Five joints of a robot arm each have a small screw-in cartridge that guides a sprung pin for zeroing, and this part holds the cartridge on the arm. The cartridge has an M10 thread 8 mm long, reaches 11 mm below its 16 mm collar, and its collar must rest exactly 12 mm above the milled face. In that face, on the cartridge's axis, is an 8 mm spring hole, with an M5 thread 20 mm to each side. The room on the face is a circle of 68 mm, cut off on one side by a line 22 mm from the axis and parallel to the row of threads. The pin pushes with less than 1 N, but fitters tighten the cartridge with a spanner and screw a dial gauge onto it, amid coolant spray. Yearly need: 5,000.

The height is given, so the block is simply 12 mm thick with two parallel faces. The blank is laser-cut from 15 mm plate and both faces are milled, as rolled 12 mm plate can be half a millimetre off. At 5,000 a year a drilling jig for the three holes is soon paid for.

The M10 thread goes right through. The cartridge's 11 mm then end 1 mm above the milled face, so its collar always seats first. Two 5.5 mm holes, 40 mm apart, take M5 screws. Their 8.5 mm heads stay almost 8 mm clear of the cartridge's collar, which leaves room for a thin spanner.

The outline is 56 × 36 mm with 4 mm corners. Its corners reach 31.8 mm from the centre, inside the 34 mm available, and its long sides lie 18 mm out, 4 mm short of the line that cuts the room off. More than 5 mm of steel remains outside each screw hole. Loads are only those of the spanner, so S355 is ample. It takes a strong M10 thread that can be used again and again, and zinc plating keeps the coolant off.

CAD program (build123d, mm):

```python
"""Gauge block."""

import math
from collections import namedtuple
from build123d import *

CENTRE = (0, 0)
LEAD_IN = 0.5
PITCH = {3: 0.5, 4: 0.7, 5: 0.8, 6: 1, 8: 1.25, 10: 1.5, 12: 1.75, 16: 2, 18: 1.5, 20: 2.5, 24: 3}
CLEAR = {3: 3.4, 4: 4.5, 5: 5.5, 6: 6.6, 8: 9, 10: 11, 12: 13.5, 16: 17.5, 24: 25}
WAYS = {"+X": (1, 0, 0), "-X": (-1, 0, 0), "+Y": (0, 1, 0), "-Y": (0, -1, 0), "+Z": (0, 0, 1), "-Z": (0, 0, -1)}


def polar(radius, angle, about=CENTRE):
    return about[0] + radius * math.cos(math.radians(angle)), about[1] + radius * math.sin(math.radians(angle))


def ring(radius, count, first=0, about=CENTRE):
    return [polar(radius, first + 360 * k / count, about) for k in range(count)]


def corners(width, height, about=CENTRE):
    return [(about[0] + i * width / 2, about[1] + j * height / 2) for i, j in ((1, 1), (-1, 1), (-1, -1), (1, -1))]


def facing(way, level, point=CENTRE):
    """The plane that looks along way, at that level of its axis; point gives the other two coordinates."""
    origin = list(point)
    origin.insert("XYZ".index(way[1]), level)
    return Plane(tuple(origin), x_dir=WAYS["+Y" if way[1] == "X" else "+X"], z_dir=WAYS[way])


def on(way, level, point=CENTRE, spin=0):
    return facing(way, level, point).location * Rot(0, 0, spin)


Cut = namedtuple("Cut", "kind way level points d depth above cored", defaults=(0, 0, 0))


def half_section(points):
    return Face(Wire.make_polygon([(r, 0, z) for r, z in points]))


def cut_shape(cut):
    r, top = cut.d / 2, cut.above
    if cut.kind == "tap":
        core, bottom = r - PITCH[cut.d] / 2, -cut.depth - 2 * PITCH[cut.d]
        wall = [(r, top), (r, -cut.depth), (core, -cut.depth), (core, bottom), (0, bottom - core * math.tan(math.radians(20)))]
    elif cut.kind == "ream":
        wall = [(r, top), (r, -cut.depth), (r - 0.1, -cut.depth), (r - 0.1, -cut.depth - 1), (0, -cut.depth - 1 - r * math.tan(math.radians(20)))]
    elif cut.kind == "point":
        wall = [(r, top), (r, -cut.depth), (0, -cut.depth - r * math.tan(math.radians(31)))]
    elif cut.kind == "seat":
        wall = [(r + LEAD_IN, 0), (r, -LEAD_IN), (r, -cut.depth), (0, -cut.depth)]
    else:
        wall = [(r, top), (r, -cut.depth), (0, -cut.depth)]
    return Solid.revolve(half_section([(0, top), *wall]), 360, Axis.Z)


def machine(cuts):
    """Takes the named faces, bores and holes out of the part that is being built."""
    add([place * tool for cut in cuts.values() for tool in [cut_shape(cut)] for place in over(cut)], mode=Mode.SUBTRACT)


def over(cut, height=0):
    """The places of what goes into a cut's holes."""
    return [on(cut.way, cut.level, p) * Pos(0, 0, height) for p in cut.points]


def rounded(points, radius):
    face = Face(Wire.make_polygon(points))
    return face.fillet_2d(radius, face.vertices()) if radius else face


CARTRIDGE_THREAD = 10
GAUGE_BLOCK, GAUGE_SCREWS = (56, 36, 12), 40
GAUGE_CUTS = {
    "cartridge thread": Cut("thread", "+Z", GAUGE_BLOCK[2], [CENTRE], CARTRIDGE_THREAD, GAUGE_BLOCK[2]),
    "screws": Cut("drill", "+Z", GAUGE_BLOCK[2], ring(GAUGE_SCREWS / 2, 2), CLEAR[5], GAUGE_BLOCK[2]),
}


def gauge_outline():
    return rounded(corners(*GAUGE_BLOCK[:2]), 4)


outline = gauge_outline()
thickness = GAUGE_BLOCK[2]
cuts = GAUGE_CUTS

with BuildPart() as part:
    extrude(outline, amount=thickness, dir=(0, 0, 1))
    machine(cuts)

result = part.part
```
